In a powered walking trainer, a short rod swings each thigh. We need the bracket on the thigh that takes the rod's pin, 400 a year.

The origin is on the hip axis, at the middle of the thigh's width; y is forward, z up and x outward. The thigh is a steel tube, 45 mm wide, whose front face is at y 12.5. The pin is 20 mm across where it enters your piece, lies along x, and is centred at y 34, z −88. The rod runs on it at x 29.

At worst the rod pulls or pushes with an estimated 6.2 kN, at 45° to the tube, and this reverses at every step. A hub of 32 mm radius lies round the hip axis. A moving shutter allows nothing beyond 125 mm from that axis. Keep inboard of x 20, clear of the rod.

The pin stands ahead of the tube, so the tube keeps its full section and I need a stout plate on its front. The rod runs outboard of the plate, which makes sideways bending the main load. That calls for thickness: 15 mm of S355, from x 1 to 16.

The foot on the tube is 76 mm high, from z −42 to −118. The 4.4 kN forward part of the force acts 20.5 mm from the plate's middle, so it bends the foot with 4,400 × 20.5 / 2,850 = 32 MPa. The straight pull adds 4 MPa, and bending in the plate's own plane 9 MPa, which makes about 45 MPa at the worst corner. The vertical part twists it with about 18 MPa. As the load reverses at every step, 45 MPa means a swing of 90 MPa, and that is too much for plain fillet welds: 5 mm ones would see a swing of about 80 MPa in the throat, and are good for 36 over two million steps. So the foot, drawn square, must be bevelled on both sides and welded right through. Such a weld is good for 71 MPa over two million steps, which at full load gives 2 × (71 / 90)³ = 1 million. A test on a welded thigh must still show that the tube's 4 mm wall lasts as long.

At the pin the plate narrows to a rounded nose with about 9 mm of steel round the hole. The top stays 10 mm below the hub for welding, and the lowest corner is 119 mm from the hip axis. The outline is laser-cut, and the 20 mm hole drilled and reamed for a press fit.

The part in CadQuery (millimetres):

```python
"""Thigh lug. y and z are measured from the hip axis, but x = 0 is the middle of the plate, 8.5 outboard of the thigh's middle."""

import cadquery as cq

TUBE = (45, 25, 2)  # wide, deep, wall; the thigh is as wide and deep, but its wall is 4
TUBE_H = TUBE[1]
THIGH_PIN = (34, -88)
HIP_ROD_BUSH = (20, 23, 11.5, 30)
THIGH_LUG_T = 15
THIGH_LUG = [(TUBE_H / 2, -118), (THIGH_PIN[0] + 19, THIGH_PIN[1] - 13), (THIGH_PIN[0] + 19, THIGH_PIN[1] + 11), (TUBE_H / 2, -42)]

lug = (
    cq.Workplane("YZ")
    .polyline(THIGH_LUG)
    .close()
    .moveTo(*THIGH_PIN)
    .circle(HIP_ROD_BUSH[0] / 2)
    .extrude(THIGH_LUG_T / 2, both=True)
    .edges("|X and >Y")
    .fillet(16)
)

result = lug
```
